- Fills the gap between a bearing carrier's flange and the side of a gear housing. One position on each side of the housing, 600 positions a year.
- Together the two sides must leave a pair of taper roller bearings 0.01 to 0.09 mm tight, and centre a worm wheel within 0.05 mm.
- The gap is measured on every unit; expect roughly 0.6 to 0.8 mm.
- Carrier: flange 154 mm across, spigot 129.9 mm. Housing bore: 130 mm, its mouth opened to 133 mm.
- Six M5 screws pass through on a 141 mm circle.
- Carries only the screws' clamping. The bearings' thrust pushes the carrier outward, off the shim, and the screws take it. Its outer edge meets workshop air; an O-ring on the spigot keeps the oil inside.

The thickness can't be fixed in advance, so I make a set and let the fitter choose. Six sheets, 0.3, 0.38, 0.46, 0.61, 0.76 and 0.91 mm, are used singly or in pairs. From 0.6 to 1.37 mm that gives steps of 0.08 mm or less, and the choice on the other side refines the total. The piece drawn is the 0.61 sheet.

Laser cutting suits this, since one outline serves every thickness and needs no tool. I take 304 stainless sheet because the edge is exposed and can't be painted without changing the thickness.

The outside matches the flange at 154 mm. The bore is 130.6 mm, so the shim slips freely over the spigot that centres the carrier. The screw holes are 6.1 mm, which leaves 2.1 mm of metal inside them and 3.4 mm outside.

CAD program (OpenSCAD, mm):

```openscad
// Preload shim. It sets the output bearings' preload and centres the wheel on the worm

$fn = 360;

clear_m5 = 5.5;
side_bore = 130;
carrier_d = 154;
carrier_circle = 141;
carrier_screws = 6;
// under each carrier's flange; a pack picked to the measured gap, and drawn as one sheet
shim_t = 0.61;
shim_play = 0.6;

eps = 0.01;

module bolt_circle(diameter, count, start = 0) {
    for (k = [0 : count - 1])
        rotate(start + 360 * k / count)
            translate([diameter / 2, 0])
                children();
}

module preload_shim_outline() {
    difference() {
        circle(d = carrier_d);
        circle(d = side_bore + shim_play);
        bolt_circle(carrier_circle, carrier_screws)
            circle(d = clear_m5 + shim_play, $fn = 96);
    }
}

linear_extrude(height = shim_t)
    preload_shim_outline();
```
